Three motor wires pass through a slot in the metal roof over a drone's motor controller, and the slot has to be closed against rain, dust and hosing; four per aircraft make 16,000 a year. The roof is 4 mm thick and the slot 10 x 34 mm with 4.5 mm corner radii. From the slot's centre the wires, 4.8 mm over their silicone, run straight through at (0, -12), (1, 0) and (0, 12), the first figure across the slot. The motor's flat foot, which has an opening of the same shape over the slot, stands on the roof's top face and must not be lifted, and the seal goes in from below after the motor is on.

Water has two ways in, round the slot's edge and along the wires, so a soft plug must press on both. I mould it in EPDM, which stands weather and water and gives enough to slip over the wires.

The plug is drawn 0.4 mm larger than the slot all round, 10.8 x 34.8 mm, so it holds itself in place by its squeeze. The three holes are 4.5 mm for wires of 4.8 mm, which grips them without cutting in.

It is 3.4 mm thick in a 4 mm roof. The 0.6 mm left over keeps rubber from getting between roof and motor, even when it bulges a little under the squeeze. A 0.5 mm chamfer on the top edge leads it into the slot from below. With no undercut, it presses in a simple two-part mould.

CAD program (FreeCAD, mm):

```python
"""Lead seal. Plugs the roof's slot, and grips the three motor wires; drawn free.

The origin lies on the motor's axis, not in the slot: the slot's centre is at (33, 0), with x across it and z up, and the roof reaches from z = 24 to 28.
"""

import FreeCAD as App
import Part
from FreeCAD import Vector

SEAT_TOP = 28
SEAT_CEILING = 24
PHASE_LEADS = [(33, -12), (34, 0), (33, 12)]
LEAD_SLOT, PHASE_LEAD_D, SEAL_SQUEEZE, PLUG_SQUEEZE = (28, 38, -17, 17, 4.5), 4.8, 0.15, 0.4

x0, x1, y0, y1, r = LEAD_SLOT
top = SEAT_TOP - 0.6

part = Part.makeBox(
    x1 - x0 + 2 * PLUG_SQUEEZE,
    y1 - y0 + 2 * PLUG_SQUEEZE,
    top - SEAT_CEILING,
    Vector(x0 - PLUG_SQUEEZE, y0 - PLUG_SQUEEZE, SEAT_CEILING),
)
part = part.makeFillet(r + PLUG_SQUEEZE, [e for e in part.Edges if e.BoundBox.ZLength > 1])
part = part.makeChamfer(0.5, [e for e in part.Edges if e.CenterOfMass.z > top - 0.01])

bores = [
    Part.makeCylinder(PHASE_LEAD_D / 2 - SEAL_SQUEEZE, SEAT_TOP - SEAT_CEILING, Vector(x, y, SEAT_CEILING))
    for x, y in PHASE_LEADS
]
part = part.cut(bores)

result = part
Part.show(result)
```
